Two covers of a rover's equipment box meet in a seam across its width, 1 mm wide, and rain gets in there. Below the seam runs a 20 mm square tube, its corners rounded to 3, centred on the rear cover's front face. Both covers' lower edges, each 2 thick, stop 7 above it, one on each side of the seam. The tube's top is free for 619.6 between the box's upright inner rims. Each rim has a notch 9 wide, from 5 ahead of the tube's centre line to 4 behind it, which opens outward to 317 from the middle; the covers' sides are at 315. Outside the rim the notch is cut into the box's ledge, 2 thick with its top 5 above the tube's, which runs on to the box's sides at 325. Make a part that stops the water and sends it out at the sides. The covers are opened often. Five a year.

The covers' edges can't be held to a tenth over this width, so the part has to give. Closed-cell foam does, and it soaks up no water. I make it 10 thick; the edges press it to 7, a squeeze of 30%, which leaves some to take up unevenness.

It covers the tube's whole 20 mm, so both edges land on it with the seam between them. Water from the seam then lies in the groove between the two pressed lines and runs sideways. Ears carry that groove through the notches to their ends at 317, 2 mm beyond the covers' sides, where it drips onto the ledge outside. Without them it would end at the rims and fill the box.

The ears are larger than the notches by 1 on each side and at the end: 11 wide in 9, and cut to 318 from the middle against 317. So they press against the notches' edges. At the notches' own size nothing would squeeze them there: foam cut slightly small would leave a slit, and the water would fall through it into the box.

The outline is flat and the thickness constant, so it is laser-cut from sheet in one piece, ears included, and glued to the tube.

CAD program (FreeCAD, mm):

```python
"""Deck seal. Lies under the seam between deck lid and housing; its ears lead the rain out through the notches in the side walls."""

import FreeCAD as App
import Part
from FreeCAD import Vector

SHEET = 2
STEP = 10
COVER_GAP = 1.2
UPSTAND_IN = STEP + SHEET + COVER_GAP
BODY_W = 650
HOUSE_FRONT = 178
HOUSE_W = BODY_W - 2 * STEP
LID_REAR = HOUSE_FRONT - 1
BEAM = 20
SEAL_T = 10
EAR_SQUEEZE = 1  # the ears are so much larger than the notches, on each side and at the end


def brick(x, y, z):
    return Part.makeBox(x[1] - x[0], y[1] - y[0], z[1] - z[0], Vector(x[0], y[0], z[0]))


seal_end = BODY_W / 2 - (UPSTAND_IN + SHEET)
seal = brick((-seal_end, seal_end), (-BEAM / 2, BEAM / 2), (0, SEAL_T))
ear_end = HOUSE_W / 2 + SHEET + EAR_SQUEEZE
ears = brick((-ear_end, ear_end), (LID_REAR - 4 - HOUSE_FRONT - EAR_SQUEEZE, 4 + EAR_SQUEEZE), (0, SEAL_T))
seal = seal.fuse(ears).removeSplitter()

result = seal
Part.show(result)
```
